Between the gear and the motor of a robot joint sits a plate that carries the motor shaft's locating bearing. Its front seating face is zero. In front is a gear flange with a 138 bore, and 3.5 forward lies its flexing diaphragm; further in, a flexing sleeve of 100 bore runs forward. The bearing, 60 × 78 × 10, lies from 10 to 20 forward and may have no end float under 700 N of thrust either way. A 65 × 80 × 8 lip seal, from 6 forward to 2 behind, keeps grease from the motor. The motor housing seats 5 behind zero, on a 130 spigot 2.5 long, and carries the O-ring for that joint, of 142 bore, in a groove of its own. Twelve M6 screws (from 0°), six M4 (from 45°) and two 4 mm dowels (75° and 255°) pass through on a 158 circle. The joint is IP67, weight counts, and we make 400 a year.

The bearing lies inside the flexing sleeve, so the plate reaches forward with a 95 mm boss. That leaves over 2 mm to the sleeve all round, even where it is pressed inward.

I turn it from 7075-T6, which is light and strong enough for the M3 threads in the boss. Bearing seat and 138 spigot are cut in one chucking, so the shaft runs true to the gear.

The bearing rests against a shoulder of 73 bore and stands 0.2 proud of the boss. A ring screwed on with six M3 on an 87 circle therefore presses on the bearing and not on the boss. At 700 N each screw carries 117 N, and the holes leave 3 mm to the seat.

The web is 4 thick. Its front face stops 1.5 mm short of the diaphragm. In the front of the rim is an O-ring groove, 1.1 deep, inside the screw holes. The dowel holes are 4.1, since these pins place the gear and not the plate.

CAD program (build123d, mm):

```python
"""Bearing plate. z runs rearward, toward the motor; the front seating face, the brief's zero, lies at z = 58."""

import math
from build123d import *

BAND_D = 169.5
Z_PLATE = 58
Z_HOUSING = 63
EDGE = 0.5
SEAM = 0.3
LEAD = 0.6
SEAT_PLAY = 0.02
SPIGOT_PLAY = 0.02  # H6/h5 pilots, fine turned or ground, and gauged: each holds the next bearing seat within 0.01 of the axis
FIXED_PCD, FIXED_HOLE = 158, 6.6  # size 40 gear housing: 12 x M6 on 158


def spaced(count, first=0.0):
    return [first + k * 360 / count for k in range(count)]


FIXED_ANGLES = spaced(12)
HOUSING_SCREWS = spaced(6, 45)
GEAR_DOWELS = spaced(2, 75)
PITCH = {2.5: 0.45, 3: 0.5, 4: 0.7, 5: 0.8, 6: 1.0}
CLEAR = {2.5: 2.7, 3: 3.4, 4: 4.5}
RUN_OUT = 2  # pitches of drilled hole below a blind thread
CLAMP_TAP = 8
DOWEL_SLIP = 4.1
GROOVE_W = 2.2
GROOVE_H = 1.1
BRIM_SEAL_D = 142
BRIM_BORE = 138
PLATE_PILOT = 130
SPIGOT, PLATE_STEP = 3, 2
FRONT_BEARING = (50, 65, 7)
MAIN_BEARING = (60, 78, 10)
REAR_BEARING = (55, 68, 7)
SHAFT_SEAL = (65, 80, 8)
Z_MAIN = 38
Z_SHAFT_SEAL = 52
BOSS_D = 95
BOSS_BORE = 73
CLAMP_PCD = 87
CLAMP_SCREWS = spaced(6)
CLAMP_NIP = 0.2  # the main bearing stands so far proud of its boss, and the clamp ring bears on it
Z_MAIN_END = Z_MAIN + MAIN_BEARING[2]
Z_PLATE_WEB = Z_PLATE - PLATE_STEP
Z_PLATE_FLOOR = Z_HOUSING - SPIGOT
Z_BOSS = Z_MAIN + CLAMP_NIP
FRONT_BORE, MAIN_BORE, REAR_BORE = (size[1] + SEAT_PLAY for size in (FRONT_BEARING, MAIN_BEARING, REAR_BEARING))  # H7
BEARING_PLATE = ([(BOSS_D, Z_BOSS, EDGE), (BOSS_D, Z_PLATE_WEB, -2), (BRIM_BORE - SPIGOT_PLAY, Z_PLATE_WEB, EDGE),
                  (BRIM_BORE - SPIGOT_PLAY, Z_PLATE), (BAND_D, Z_PLATE, EDGE), (BAND_D, Z_HOUSING, SEAM)],
                 [(MAIN_BORE, Z_BOSS, LEAD), (MAIN_BORE, Z_MAIN_END), (BOSS_BORE, Z_MAIN_END, SEAM), (BOSS_BORE, Z_SHAFT_SEAL),
                  (SHAFT_SEAL[1], Z_SHAFT_SEAL), (SHAFT_SEAL[1], Z_PLATE_FLOOR, LEAD), (PLATE_PILOT, Z_PLATE_FLOOR),
                  (PLATE_PILOT, Z_HOUSING, SEAM)])


def polar(r, angle):
    return r * math.cos(math.radians(angle)), r * math.sin(math.radians(angle))


def on_circle(pcd, angles):
    return [polar(pcd / 2, a) for a in angles]


def half_section(outside, inside):
    """The sketch that a turned piece is revolved from."""
    corners = [*outside, *reversed(inside)]
    with BuildSketch(Plane.XZ) as sketch:
        Polygon(*[(d / 2, z) for d, z, *_ in corners], align=None)
        for d, z, size in (c for c in corners if len(c) == 3 and c[2]):
            corner = sketch.vertices().sort_by_distance((d / 2, z, 0))[0]
            if size > 0:
                chamfer(corner, size)
            else:
                fillet(corner, -size)
    return sketch.sketch


def annulus(bore, outside, z=0):
    with BuildSketch(Plane.XY.offset(z)) as sketch:
        Circle(outside / 2)
        Circle(bore / 2, mode=Mode.SUBTRACT)
    return sketch.sketch


def circles(d, pcd, angles, z):
    with BuildSketch(Plane.XY.offset(z)) as sketch:
        with Locations(*on_circle(pcd, angles)):
            Circle(d / 2)
    return sketch.sketch


def holes(d, pcd, angles, z0, z1):
    """A pattern of axial holes in the piece that is being built."""
    extrude(circles(d, pcd, angles, z0), z1 - z0, mode=Mode.SUBTRACT)


def tapped(d, pcd, angles, z, depth):
    """Blind threads from the face at z (a negative depth runs forward), with the tap drill's run-out."""
    holes(d, pcd, angles, z, z + depth)
    holes(d - PITCH[d], pcd, angles, z, z + depth + math.copysign(RUN_OUT * PITCH[d], depth))


with BuildPart() as plate:
    revolve(half_section(*BEARING_PLATE), Axis.Z)
    holes(FIXED_HOLE, FIXED_PCD, FIXED_ANGLES, Z_PLATE, Z_HOUSING)
    holes(CLEAR[4], FIXED_PCD, HOUSING_SCREWS, Z_PLATE, Z_HOUSING)
    holes(DOWEL_SLIP, FIXED_PCD, GEAR_DOWELS, Z_PLATE, Z_HOUSING)
    extrude(annulus(BRIM_SEAL_D, BRIM_SEAL_D + 2 * GROOVE_W, Z_PLATE), GROOVE_H, mode=Mode.SUBTRACT)
    tapped(3, CLAMP_PCD, CLAMP_SCREWS, Z_BOSS, CLAMP_TAP)

result = plate.part
```
